- Floor of a window cleaning robot held on the glass by suction. It carries both disc drives and closes the air duct from below.
- Datum: body centre, underside = 0, X lengthwise.
- Disc shafts upright at x = ±75; lower bearings 16 x 5 mm, lower faces 2 mm up.
- Gear wheels 63.4 mm across, 8 wide, centred 16.5 up. The worms' axes lie at y = 35.2 at that height, where a cover meets the base.
- Rubber lips on the discs rub the underside at 49 mm radius. Inside them, air at 2.8 kPa below ambient must reach a central duct 36 mm wide.
- Motors' feet rest 7 mm up at x = ±52.5. Battery 58 x 28 x 25 mm at y = -35.
- An infrared receiver, 6 x 7 mm, at (14, 58) and a 3 mm lamp at (24, 58) face the glass. Air that has cooled the motors leaves through the floor, outside the lips.
- Top shell meets it 10 mm up, with ends of 69.2 mm radius about x = ±73.5.
- A 3.4 mm safety rope is looped down through a hole at x = -135 or 135, out under the rim and up outside, and pulls outward with 300 N.
- 60,000 a year.

Nearly everything in the robot is located by this piece, so I make it one ABS moulding with all seats on its upper side. The floor is 2 mm thick.

Each wheel gets a pocket of 33 mm radius, walled off from the duct, which keeps grease out of the air. That leaves the port a crescent between the pocket's wall and 45 mm radius, 4 mm inside the lip's track. A 3 mm strip of floor crosses each port, and a rib 1.4 mm thick and 8 mm high runs along it and keeps the floor flat where the lips run.

The bearing bores are 0.08 mm under size for a press fit. The worms' seats are half round, so the drives drop in from above and the cover closes them.

Round the rope hole the base is solid for its full 10 mm height. But a taut rope presses only where it turns, and a sharp edge at the hole's lower mouth could cut it in a fall. So that mouth is rounded to 1.5 mm radius, and the base's outer edge has no more than that either, since only 3.3 mm lie between the two. Each strand of the loop takes half the 300 N and bears with 150 / (3.4 × 1.5) = 29 MPa, below the 40 MPa or so at which ABS yields. Six hollow towers take the shell's screws from below.

The part in build123d (millimetres):

```python
"""Base. Z counts from the glass, so the underside, the brief's 0, lies at z = 19."""

import math
from build123d import *

WALL = 2.0
RIB = 1.4
DRAFT = 1.0
RIB_DRAFT = 0.6
BOSS_R = 3.1
PILOT_D, CLEAR_D = 2.3, 3.2  # for 2.9 mm tapping screws
HEAD_ROOM_D = 6.4
SPIGOT, SPIGOT_PLAY = 1.0, 0.15  # a boss stands this deep in the piece that is screwed to it
LEAD_IN = 0.4
DISC_X = 75.0
SPINE = 73.5  # centres of the body's half-round ends
SEAM_Z = 29.0
ROPE_X = 135.0
ROPE_HOLE_D = 6.0
ROPE_MOUTH_R = 1.5  # with BASE_EDGE_R it must fit in the 3.3 between hole and outer edge
CASE_SCREW_R, CASE_SCREW_ANGLE, TOWER_Z, TOWER_R = 55.0, 52.0, 44.0, 4.8
MID_SCREW_X = (-38.0, 0.0)  # the one on the battery's side stands out of its way
BASE_Z, BASE_R, BASE_EDGE_R = 19.0, 68.0, 1.5
FLOOR_Z = BASE_Z + WALL
LIP_R, LIP_T, LIP_H = 66.8, 1.2, 2.5
SPLIT_Z = 35.5  # base and duct cover meet on the worms' axis
POCKET_R = 33.0
WORM_BAY = (47.6, 92.0, 20.0, 49.0)  # outside, x and y
DUCT_X, DUCT_Y = 48.5, 18.0
PORT_R, KEEL_W, KEEL_H = 45.0, 3.0, 8.0
GASKET_GAP = 1.0
GASKET_W = 3.2
SADDLE_X, SADDLE_Y, SADDLE_OPEN = 15.0, 51.0, 4.0
COVER_SCREWS = [((114.6, 0.0), (109.0, 0.0)), ((46.0, -27.0), (50.2, -23.1)), ((75.0, 55.0), (75.0, 48.0))]  # boss and the wall that it is tied to
DOWEL_D = 6.0
DOWEL_H = 2.0
GLASS_EYE_AT, GLASS_LAMP_AT = (14.0, 58.0), (24.0, 58.0)
COOLING_X, COOLING_PITCH, COOLING_SLOTS, COOLING_SIZE = 23.5, 4.0, 3, (14.0, 2.0)  # under each motor
MODULE = 1.0
TEETH = 61
WORM_PITCH_D = 9.0
HELIX = math.degrees(math.asin(MODULE / WORM_PITCH_D))  # the single-start worm's lead angle, and the wheel's helix; both are right-handed
FACE_MODULE = MODULE / math.cos(math.radians(HELIX))
WHEEL_R = FACE_MODULE * TEETH / 2
WORM_Y = WHEEL_R + WORM_PITCH_D / 2  # the backlash lets the mouldings be 0.2 out here
THRUST_D = 10.0
THRUST_FLANGE_T = 0.8
THRUST_SPAN, THRUST_SEAT_T = 13.0, 3.0  # the bearings' faces lie THRUST_SPAN to each side of the mesh
SEAT_PRESS, SEAT_NIP, END_PLAY = 0.08, 0.04, 0.1  # of bearings in moulded seats: on the diameter, whole and split, and along the shaft at a shoulder
MOTOR_X = 46.0
MOTOR_D = 28.0
MOTOR_L = 38.0
MOTOR_PLAY = 0.1  # of its tail in the saddles
PLATE_W = 23.0
PLATE_T = 1.2
FOOT_DROP = 9.5
FOOT_HOLE_X = 6.5
FOOT_HOLES = 15.0
FOOT_PIN_D = 2.4
BEARING_D = 16.0
BEARING_W = 5.0
BEARING_SHOULDER_D = 13.0
BEARING_LAND = 4.0
BATTERY_SIZE = (58.0, 28.0, 25.0)
BATTERY_Y = -35.0
BATTERY_PLAY = 0.4
ENDS = (-1, 1)


def polar(r, angle):
    return r * math.cos(math.radians(angle)), r * math.sin(math.radians(angle))


def lean(height, angle=DRAFT):
    return height * math.tan(math.radians(angle))


DISCS = [(e * DISC_X, 0) for e in ENDS]
CASE_SCREWS = [((x, s * CASE_SCREW_R), s * 90) for x, s in zip(MID_SCREW_X, ENDS)] + [
    ((e * (SPINE + polar(CASE_SCREW_R, CASE_SCREW_ANGLE)[0]), s * polar(CASE_SCREW_R, CASE_SCREW_ANGLE)[1]), s * (90 - e * (90 - CASE_SCREW_ANGLE)))
    for e in ENDS for s in ENDS]  # place, and the direction of the nearest wall
COVER_BOSSES = [((e * x, y), (e * u, v)) for e in ENDS for (x, y), (u, v) in COVER_SCREWS]
FOOT_SCREWS = [(e * (MOTOR_X + FOOT_HOLE_X), WORM_Y + s * FOOT_HOLES / 2) for e in ENDS for s in ENDS]
FOOT_Z = SPLIT_Z - FOOT_DROP


def drafted(sketch, z0, z1, angle=RIB_DRAFT):
    solids = [Solid.extrude_taper(f if f.normal_at().Z > 0 else -f, (0, 0, abs(z1 - z0)), angle) for f in sketch.faces()]
    return [(s if z1 > z0 else s.mirror(Plane.XY)).moved(Pos(0, 0, z0)) for s in solids]


def posts(places, r, z0, z1, angle=RIB_DRAFT):
    way = 1 if z1 > z0 else -1
    planes = [Plane((x, y, z0), x_dir=(1, 0, 0), z_dir=(0, 0, way)) for x, y in places]
    if not angle:
        return [Solid.make_cylinder(r, abs(z1 - z0), p) for p in planes]
    return [Solid.make_cone(r, r - lean(abs(z1 - z0), angle), abs(z1 - z0), p) for p in planes]


def holes(places, d, z0, z1):
    return posts(places, d / 2, z0, z1, 0)


def lead_ins(places, d, z, way, size=LEAD_IN):
    """Chamfers at the mouth of holes that run from z upward (1) or downward (-1)."""
    return posts(places, d / 2 + size, z, z + way * (size + 0.1), 45)


def pilots(places, z0, z1, d=PILOT_D):
    """Cored holes for tapping screws, from their chamfered mouth at z0."""
    return posts(places, d / 2, z0, z1, 0.55) + lead_ins(places, d, z0, 1 if z1 > z0 else -1, 0.3)


def bearing_seats(mouth, floor):
    """A bore that leads the ring in with draft and grips it, straight, down to its floor."""
    way = 1 if floor > mouth else -1
    land, bore = floor - way * BEARING_LAND, BEARING_D - SEAT_PRESS
    return holes(DISCS, bore, land, floor) + posts(DISCS, bore / 2 + lean(abs(land - mouth), 20), mouth, land, 20)


def block(x0, x1, y0, y1, z0, z1, angle=RIB_DRAFT):
    face = Face.make_rect(abs(x1 - x0), abs(y1 - y0)).moved(Pos((x0 + x1) / 2, (y0 + y1) / 2))
    return drafted(face, z0, z1, angle) if angle else [Solid.extrude(face.moved(Pos(0, 0, z0)), (0, 0, z1 - z0))]


def tie(at, direction, start, end, z0, z1, thickness=RIB, angle=RIB_DRAFT):
    """A rib that runs from start to end, measured from a place along a direction."""
    return [s.moved(Location((*at, 0), direction)) for s in block(start, end, -thickness / 2, thickness / 2, z0, z1, angle)]


def round_x(d, x0, x1):
    """A round seat on the worms' axis."""
    return [Solid.make_cylinder(d / 2, abs(x1 - x0), Plane((min(x0, x1), WORM_Y, SPLIT_Z), z_dir=(1, 0, 0)))]


def both_ends(solids):
    return solids + [s.mirror(Plane.YZ) for s in solids]


def section(points, blends=()):
    """A closed outline with some corners blended: blends lists (corner, radius)."""
    with BuildSketch() as outline:
        with BuildLine():
            Polyline(*points, close=True)
        make_face()
        for corner, radius in blends:
            fillet(outline.vertices().sort_by_distance((*corner, 0))[0], radius)
    return outline.sketch


def oblong(points, blends=()):
    """The solid that a half section sweeps round the body's spine."""
    half = Plane.YZ.offset(SPINE) * section(points, blends)
    with BuildPart() as body:
        revolve(half, Axis((SPINE, 0, 0), (0, 0, -1)), 180)
        extrude(half, 2 * SPINE, dir=(-1, 0, 0))
        add(body.part.rotate(Axis.Z, 180))
    return body.part


def slot(x0, x1, r, y=0.0):
    with BuildSketch() as outline:
        with Locations(((x0 + x1) / 2, y)):
            SlotCenterToCenter(abs(x1 - x0), 2 * r)
    return outline.sketch


THRUST_SEATS = [[DISC_X + e * (THRUST_SPAN + THRUST_FLANGE_T + END_PLAY + t) for t in (0, THRUST_SEAT_T)] for e in ENDS]
THRUST_RIB_Y = WORM_Y - THRUST_D / 2 - 1.4
MOTOR_NOTCH = (WORM_Y - PLATE_W / 2 - 0.4, WORM_BAY[3] - WALL + 0.1)


def gear_case(z0, z1, depth=0.0):
    """Both wheel pockets with their worm bays, from the outside or depth inside the wall."""
    x0, x1, y0, y1 = WORM_BAY
    end = x1 - depth * THRUST_SEAT_T / WALL
    return both_ends(posts(DISCS[1:], POCKET_R + WALL - depth, z0, z1) + block(x0 + depth, end, y0, y1 - depth, z0, z1))


def duct_outline(grow):
    """The duct runs between the two wheel pockets."""
    with BuildSketch() as outline:
        Rectangle(2 * DISC_X, 2 * (DUCT_Y + grow))
        with Locations(*DISCS):
            Circle(POCKET_R + WALL - grow, mode=Mode.SUBTRACT)
        fillet(outline.vertices(), 1.0)
    return outline.sketch


def gasket_outline(grow=0.0):
    with BuildSketch() as outline:
        add(duct_outline((WALL + GASKET_W) / 2 + grow))
        add(duct_outline((WALL - GASKET_W) / 2 - grow), mode=Mode.SUBTRACT)
    return outline.sketch


def thrust_ribs(z):
    """The walls that carry the worm's bearings, from floor or ceiling to the split; the far one widens the bay's end."""
    near, (far, _) = THRUST_SEATS
    return both_ends(block(*near, THRUST_RIB_Y, WORM_BAY[3] - 1, z, SPLIT_Z) + block(far + 0.05, far + WALL, THRUST_RIB_Y, WORM_Y, z, SPLIT_Z))


def drive_seats():
    """Half of each lies in the base and half in the cover: the seats that clamp the worms' bearings, and the motors' saddles."""
    seats = [s for x0, x1 in THRUST_SEATS for s in round_x(THRUST_D - SEAT_NIP, x0 - (x1 - x0) / 4, x1 + (x1 - x0) / 4)]
    return both_ends(seats + round_x(MOTOR_D + MOTOR_PLAY, MOTOR_X - MOTOR_L, MOTOR_X))


def towards(a, b):
    return math.degrees(math.atan2(b[1] - a[1], b[0] - a[0]))


inner, foot = LIP_R - LIP_T, BASE_R - lean(SEAM_Z - BASE_Z, 2)
ropes = [(e * ROPE_X, 0) for e in ENDS]
towers = [at for at, _ in CASE_SCREWS]
bosses = [at for at, _ in COVER_BOSSES]
pins = [(e * (MOTOR_X + FOOT_HOLE_X), WORM_Y) for e in ENDS]
battery_x = BATTERY_SIZE[0] / 2 + BATTERY_PLAY
with BuildPart() as base:
    add(oblong([(0, BASE_Z), (foot, BASE_Z), (BASE_R, SEAM_Z), (LIP_R, SEAM_Z), (LIP_R - 0.1, SEAM_Z + LIP_H - LEAD_IN), (LIP_R - 0.1 - LEAD_IN, SEAM_Z + LIP_H),
                (inner, SEAM_Z + LIP_H), (inner - 0.2, FLOOR_Z), (0, FLOOR_Z)], [((foot, BASE_Z), BASE_EDGE_R), ((inner, FLOOR_Z), 1.0)]))
    # Rope tubes, with round lower mouths, over which the rope turns outward
    add(both_ends(drafted(slot(ROPE_X, SPINE + LIP_R - ROPE_HOLE_D / 2 - WALL + 0.6, ROPE_HOLE_D / 2 + WALL), FLOOR_Z - 0.5, SEAM_Z)))
    add(both_ends(block(ROPE_X, ROPE_X + 10, -6, 6, SEAM_Z, SEAM_Z + LIP_H, 0)), mode=Mode.SUBTRACT)
    add(posts(ropes, ROPE_HOLE_D / 2, SEAM_Z, BASE_Z), mode=Mode.SUBTRACT)
    fillet([base.edges().filter_by(GeomType.CIRCLE).sort_by_distance((*at, BASE_Z))[0] for at in ropes], ROPE_MOUTH_R)
    # Duct, wheel pockets and worm bays
    add(block(-DUCT_X, DUCT_X, -DUCT_Y - WALL, DUCT_Y + WALL, FLOOR_Z, SPLIT_Z))
    add(block(-DUCT_X - 1, DUCT_X + 1, -DUCT_Y, DUCT_Y, SPLIT_Z, FLOOR_Z), mode=Mode.SUBTRACT)
    add(gear_case(FLOOR_Z, SPLIT_Z))
    add(gear_case(SPLIT_Z, FLOOR_Z, WALL), mode=Mode.SUBTRACT)
    add(both_ends(block(WORM_BAY[0] - 1, WORM_BAY[0] + WALL + 1, *MOTOR_NOTCH, SPLIT_Z, FOOT_Z)), mode=Mode.SUBTRACT)
    add(thrust_ribs(FLOOR_Z))
    # Bosses and a pin for the foot of each motor's plate, and a saddle for its tail
    add(posts(FOOT_SCREWS, BOSS_R, FLOOR_Z, FOOT_Z) + posts(pins, FOOT_PIN_D / 2 + 0.6, FLOOR_Z, FOOT_Z))
    add(both_ends([s for at in FOOT_SCREWS[2:] for s in tie(at, 180, 0, 4, FLOOR_Z, FOOT_Z, 4.4)]))
    add(holes(pins, FOOT_PIN_D, FOOT_Z, FOOT_Z + PLATE_T) + posts(pins, FOOT_PIN_D / 2, FOOT_Z + PLATE_T, FOOT_Z + PLATE_T + 0.8, 25))
    add(pilots(FOOT_SCREWS, FOOT_Z, FLOOR_Z - 0.85), mode=Mode.SUBTRACT)
    add(both_ends(block(SADDLE_X - 0.9, SADDLE_X + 0.9, DUCT_Y + 1, SADDLE_Y, FLOOR_Z, SPLIT_Z - SADDLE_OPEN)))
    add(drive_seats(), mode=Mode.SUBTRACT)
    extrude(Pos(0, 0, SPLIT_Z) * gasket_outline(0.2), -GASKET_GAP, mode=Mode.SUBTRACT)
    # Air ports, inside the lip seals
    with BuildSketch(Plane.XY.offset(BASE_Z)):
        with Locations(*DISCS):
            Circle(PORT_R)
        add(duct_outline(-0.6), mode=Mode.INTERSECT)
        Rectangle(2 * DISC_X, KEEL_W, mode=Mode.SUBTRACT)
    extrude(amount=WALL, mode=Mode.SUBTRACT)
    # A keel bridges both ports and keeps the floor flat where the seals run
    add(tie((0, 0), 0, POCKET_R + 1 - DISC_X, DISC_X - POCKET_R - 1, FLOOR_Z, FLOOR_Z + KEEL_H))
    # Slots outside the seals: some of the fan's exhaust comes down the neck, passes board and motors, and leaves here
    with BuildSketch(Plane.XY.offset(BASE_Z)):
        with Locations(*[(e * COOLING_X, WORM_Y) for e in ENDS]), GridLocations(COOLING_PITCH, 0, COOLING_SLOTS, 1):
            SlotOverall(*COOLING_SIZE, rotation=90)
    extrude(amount=WALL, mode=Mode.SUBTRACT)
    # Lower bearings' seats
    add(posts(DISCS, BEARING_D / 2 + WALL, FLOOR_Z, FLOOR_Z + BEARING_W))
    add(bearing_seats(FLOOR_Z + BEARING_W, FLOOR_Z), mode=Mode.SUBTRACT)
    add(holes(DISCS, BEARING_SHOULDER_D, BASE_Z, FLOOR_Z), mode=Mode.SUBTRACT)
    # Bosses for the cover, which end in its dowels
    add(posts(bosses, BOSS_R + 0.3, FLOOR_Z, SPLIT_Z) + holes(bosses, DOWEL_D, SPLIT_Z, SPLIT_Z + DOWEL_H - LEAD_IN)
        + posts(bosses, DOWEL_D / 2, SPLIT_Z + DOWEL_H - LEAD_IN, SPLIT_Z + DOWEL_H, 40))
    add([s for at, wall in COVER_BOSSES for s in tie(at, towards(at, wall), 2, math.dist(at, wall), FLOOR_Z, SPLIT_Z - 1.5)])
    add(pilots(bosses, SPLIT_Z + DOWEL_H, FLOOR_Z + 2), mode=Mode.SUBTRACT)
    # Towers for the six case screws
    add(posts(towers, TOWER_R + 0.3, FLOOR_Z, TOWER_Z + SPIGOT))
    add(posts(towers, HEAD_ROOM_D / 2 + 0.1, BASE_Z, TOWER_Z - WALL) + holes(towers, CLEAR_D, TOWER_Z - WALL, TOWER_Z)
        + holes(towers, 2 * (BOSS_R + SPIGOT_PLAY), TOWER_Z, TOWER_Z + SPIGOT), mode=Mode.SUBTRACT)
    # Battery's cradle, open to the side
    add(both_ends(block(battery_x, battery_x + RIB + 0.2, BATTERY_Y - 9, -DUCT_Y - 1, FLOOR_Z, FLOOR_Z + 10)))
    # Sockets of the receiver and the lamp that face the glass
    x, y = GLASS_EYE_AT
    add(block(x - 4.6, x + 4.6, y - 5.1, y + 5.1, FLOOR_Z, FLOOR_Z + 2.5, 0))
    add(block(x - 3.1, x + 3.1, y - 3.6, y + 3.6, FLOOR_Z, FLOOR_Z + 2.5, 0), mode=Mode.SUBTRACT)
    add(holes([GLASS_EYE_AT], 4.6, BASE_Z, FLOOR_Z) + holes([GLASS_LAMP_AT], 3.1, BASE_Z, FLOOR_Z), mode=Mode.SUBTRACT)

result = base.part
```
